- Closes the front end of a hollow side beam inside a rubber track, and lets mud and crop slide under it.
- The beam is 60 mm wide with 4 mm walls. Its end has two flats that meet in a nose rounded at 8 mm; from one flat to the other the surface turns through 84 degrees.
- Measured from the sharp corner of that nose, the front flat runs 109 mm up and the lower flat 41 mm back.
- The track's guide horns pass 18 mm outside the lower flat, parallel to it.
- The idler, the track's front wheel, is slid back to get the track on. Its rim then stands 4.8 mm from the front flat, near the top.
- It is joined to the beam for good, and must keep mud from filling it. Gas from welding needs a way out.
- Mud, stones and wet; no load beyond knocks.
- 300 a year.

One strip can cover both flats, so there is no seam at the nose, where stones strike. I cut it by laser from 3 mm S235 and bend it once through 84 degrees. The inside radius is 8 mm, the same as the beam's nose, so the cap lies close all the way round.

It is 54 mm wide on a 60 mm beam. The 3 mm left on each side is a ledge for a fillet weld, and both ends stop about 3 mm short for the same reason. The two free ends have 5 mm corners, so the weld can run round them without a stop. At 3 mm thick the cap leaves 15 mm to the guide horns, but only 1.8 mm to the idler when that is slid right back. So the sheet can't be 5 mm, and the weld along the upper end must not stand higher than the cap.

A 5 mm hole in the front leg, 14 mm above the bend, lets the welding gas out. It faces forward, not down into the mud that the lower leg rides over.

CAD program (CadQuery, mm):

```python
"""Front beam cap. Shuts the beam's front and bends under its nose as a skid; x is the axis of the bend."""

import math
import cadquery as cq

THIN = 3
BEAM = (60, 120, 4)
BEAM_FROM = 140
BEAM_RAKES = (17, 45)
SKID_Y, SKID_ANGLE, SKID_R = 183, 23, 8  # the beam's nose follows the track's front run, clear of the horns
CAP_INSET, VENT_D = 3, 5


def polar(r, degrees):
    return r * math.cos(math.radians(degrees)), r * math.sin(math.radians(degrees))


SKID_BEND = 90 + BEAM_RAKES[0] - SKID_ANGLE
SKID_TANGENT = SKID_R * math.tan(math.radians(SKID_BEND / 2))
SKID_RISE, SKID_L = ((SKID_Y - BEAM_FROM) * math.sin(math.radians(a)) / math.sin(math.radians(SKID_BEND)) for a in (SKID_ANGLE, 90 - BEAM_RAKES[0]))
CAP_HALF, CAP_VENT = BEAM[0] / 2 - CAP_INSET, 14
CAP_LEGS = [round(length - SKID_TANGENT - CAP_INSET) for length in (BEAM[1] / math.cos(math.radians(BEAM_RAKES[0])) - SKID_RISE, SKID_L)]

cap = (
    cq.Workplane("YZ")
    .moveTo(CAP_LEGS[0], SKID_R)
    .lineTo(0, SKID_R)
    .threePointArc(polar(SKID_R, 90 + SKID_BEND / 2), polar(SKID_R, 90 + SKID_BEND))
    .polarLine(CAP_LEGS[1], 180 + SKID_BEND)
    .polarLine(THIN, 90 + SKID_BEND)
    .polarLine(CAP_LEGS[1], SKID_BEND)
    .threePointArc(polar(SKID_R + THIN, 90 + SKID_BEND / 2), (0, SKID_R + THIN))
    .lineTo(CAP_LEGS[0], SKID_R + THIN)
    .close()
    .extrude(CAP_HALF, both=True)
)
# the legs' end corners are the only edges as short as the sheet is thick
cap = cap.edges().filter(lambda e: abs(e.Length() - THIN) < 1e-3).fillet(5)

vent = cq.Workplane("XY", origin=(0, CAP_VENT, SKID_R)).circle(VENT_D / 2).extrude(THIN)
cap = cap.cut(vent)

result = cap
```
